A video unit, 44 long, 37.8 wide and 14.4 mm thick, hangs under a quadcopter's upper deck. Design the piece that holds its right-hand side; a mirrored one holds the left. 500 a year of this hand.

Datum: middle of the unit on the deck's underside, x right, y aft, z up. Right is as seen from the nose, looking aft. The deck has countersunk holes for M3 screws at (11.5, ±33.25), and the screws reach 6 mm below it. They are driven from above, with no spanner underneath.

The unit weighs 46 g and sees 9 g, so your side carries 2 N. It runs at about 70 °C, needs air, and has plugs on its side. A 20 mm battery strap comes down through the deck at x = 18 to 22, y = -16 to 12, and passes under the unit. Circuit boards stand below. Behind y = 9 they may rise to the unit's underside; ahead of that they stay inside x = 15.

At 70 °C the plastic must stay stiff, so the piece is printed in ASA. Printing also makes the inward ledge and the nut pockets without tooling.

The bay is 44.8 × 38.2 × 14.5 mm for the pair, 0.1 to 0.8 mm over the unit. A ledge 3.1 mm thick reaches 3.4 mm under the unit's edge. It starts at x = 15.5 and stops at y = 8, which leaves the boards their room. The unit's middle still lies over it, so the unit can't tip off.

The side wall is only 1.2 mm thick and is cut away 10 mm deep, 34 mm long at the top, for strap, plugs and air.

An ear at each end, 5.6 mm thick, takes a screw. Its hexagonal pocket, 5.7 mm across flats, keeps an M3 nut from turning. Two barbs, each 0.25 mm proud, hold the nut in until the screw arrives.

The part in CadQuery (millimetres):

```python
"""Cradle. The right-hand side of the bay, open for the strap, plugs and cooling air."""

import math

import cadquery as cq

NUT_AF = 5.5
CRADLE_SCREW = (11.5, 33.25)
CRADLE_H = 17.6
BAY_L, BAY_W, BAY_H = 44.8, 38.2, 14.5
CRADLE_SIDE, CRADLE_END, CRADLE_R, CRADLE_OPENING = 1.2, 3, 3.5, 34
CRADLE_INNER, LEDGE_END, OPENING_H, OPENING_SILL = 15.5, 8, 10, 24
EAR, EAR_T = [(19, BAY_L / 2), (15.5, 38), (7, 38), (7, BAY_L / 2)], 5.6
EAR_OUTER_R, EAR_INNER_R = 3.5, 1
PRINT_CLEAR, NUT_SEAT, NUT_PLAY = 3.4, 1.6, 0.2  # a hexagon pocket in each ear keeps its nut from turning
NUT_BARB, NUT_BARB_R, NUT_BARB_L, NUT_BARB_AT = 0.25, 0.7, 2.5, 4.7  # the nut snaps in past two barbs

outer, end, pocket = BAY_W / 2 + CRADLE_SIDE, BAY_L / 2 + CRADLE_END, NUT_AF + NUT_PLAY
x, y = CRADLE_SCREW

wall = (
    cq.Workplane("XY", origin=(CRADLE_INNER, 0, -CRADLE_H))
    .box(outer - CRADLE_INNER, 2 * end, CRADLE_H, centered=(False, True, False))
    .edges("|Z and >X")
    .fillet(CRADLE_R)
)
ear = (
    cq.Workplane("XY")
    .polyline(EAR)
    .close()
    .extrude(-EAR_T)
    .faces(">Y")
    .edges(">X")
    .fillet(EAR_OUTER_R)
    .faces(">Y")
    .edges("<X")
    .fillet(EAR_INNER_R)
)
bay = cq.Workplane("XY", origin=(0, 0, -BAY_H)).box(BAY_W, BAY_L, BAY_H, centered=(True, True, False))
opening = (
    cq.Workplane("YZ")
    .polyline(
        [
            (-CRADLE_OPENING / 2, 0),
            (-OPENING_SILL / 2, -OPENING_H),
            (OPENING_SILL / 2, -OPENING_H),
            (CRADLE_OPENING / 2, 0),
        ]
    )
    .close()
    .extrude(outer)
    .edges("|X and <Z")
    .fillet(CRADLE_R)
)
# Behind the ledge, a stack rises to the unit's underside.
stack = cq.Workplane("XY", origin=(0, LEDGE_END, -CRADLE_H)).box(outer, end, CRADLE_H - BAY_H, centered=False)

# Seen from below with x along the cradle, so that each hexagon has a corner towards its end.
nuts = (
    cq.Workplane(cq.Plane(origin=(0, 0, -NUT_SEAT), xDir=(0, 1, 0), normal=(0, 0, -1)))
    .pushPoints([(-y, x), (y, x)])
    .polygon(6, pocket / math.cos(math.pi / 6))
    .extrude(EAR_T)
)
barb_x = pocket / 2 + NUT_BARB_R - NUT_BARB
barbs = (
    cq.Workplane("XZ")
    .pushPoints([(x - barb_x, -NUT_BARB_AT), (x + barb_x, -NUT_BARB_AT)])
    .circle(NUT_BARB_R)
    .extrude(NUT_BARB_L / 2, both=True)
)

cradle = (
    wall.union(ear)
    .union(ear.mirror("XZ"))
    .cut(bay)
    .cut(opening)
    .cut(stack)
    .cut(nuts)
    .union(barbs.translate((0, -y, 0)))
    .union(barbs.translate((0, y, 0)))
)
screws = cq.Workplane("XY").pushPoints([(x, -y), (x, y)]).circle(PRINT_CLEAR / 2).extrude(-CRADLE_H)

result = cradle.cut(screws)
```
